Please design the bearing block that holds one end of a rocker's pivot pin under a cart's chassis. Two blocks hold each pin, and either may carry the keeper, so all are identical: 240 a year.

Datum is the pin's axis. The pin is 24.96 mm in diameter. The chassis has a flat seat 60 mm above it, 80 mm wide, with two M10 threads 48 mm apart. They lie 12.5 mm from the block's face next to the rocker; along the pin there is room for 30 mm. The screws come from below.

The keeper plate lies on the outer face, with two M6 screws 20 mm apart, 24 mm above the pin. In use the pin pushes upward with up to 5.9 kN. When the cart is hoisted, only the rocker's weight hangs from the block.

The load presses the block against its seat, so the screws and the metal under the pin carry little. That allows a plain block of 70 x 80 x 25, sawn from bright C45 bar and bored at a set height of 60 from the seat.

The 25 mm bore bears 5900 / (25 x 25) = 9.4 MPa. Under it 7.5 mm of steel remains, enough for the rocker's weight.

Two 11 mm holes run through the full 80 mm height, so long M10 screws clamp the whole block. They leave 6 mm of wall beside the pin's bore. The keeper's M6 threads are 14 deep and sit between these holes, 5.5 mm clear of them. A chamfer on the outer face leads the pin in.

The model, in CadQuery:

```python
"""Pivot ear. It lies on its inner face: the pin's axis is z, and y points up to the seat."""

import cadquery as cq

PITCH = {3: 0.5, 4: 0.7, 5: 0.8, 6: 1, 8: 1.25, 10: 1.5, 12: 1.75, 16: 2}
CLEAR = {3: 3.4, 4: 4.5, 5: 5.5, 6: 6.6, 8: 9, 10: 11, 16: 17.5}
LEAD_IN = 0.5  # chamfer on shafts and bores
PIN_D = 25
EAR_W = 70
EAR_H = 80
EAR_T = 25
EAR_RISE = 60  # from the pin's axis to the seat
EAR_BOLTS = 48
KEEPER_PITCH = 20
KEEPER_RISE = 24
KEEPER_TAP = 14


def pair(pitch, x=0, y=0):
    """Two places along x."""
    return [(x - pitch / 2, y), (x + pitch / 2, y)]


KEEPER_HOLES = pair(KEEPER_PITCH, 0, KEEPER_RISE)


def blind_taps(body, spots, thread, depth, on):
    """Tapped holes, drilled three pitches deeper than the thread."""
    return (
        body.copyWorkplane(on)
        .pushPoints(spots)
        .cboreHole(thread - PITCH[thread], thread, depth, depth + 3 * PITCH[thread])
    )


EAR_FACE = cq.Workplane("XY", origin=(0, 0, EAR_T))
EAR_FOOT = cq.Workplane("XZ", origin=(0, EAR_RISE - EAR_H, EAR_T / 2))

ear = (
    cq.Workplane("XY", origin=(0, EAR_RISE - EAR_H / 2, 0))
    .box(EAR_W, EAR_H, EAR_T, centered=(True, True, False))
    .copyWorkplane(EAR_FACE)
    .hole(PIN_D)
    .faces(">Z")
    .edges("%CIRCLE")
    .chamfer(LEAD_IN)
    .copyWorkplane(EAR_FOOT)
    .pushPoints(pair(EAR_BOLTS))
    .hole(CLEAR[10])
)
ear = blind_taps(ear, KEEPER_HOLES, 6, KEEPER_TAP, EAR_FACE)

result = ear
```
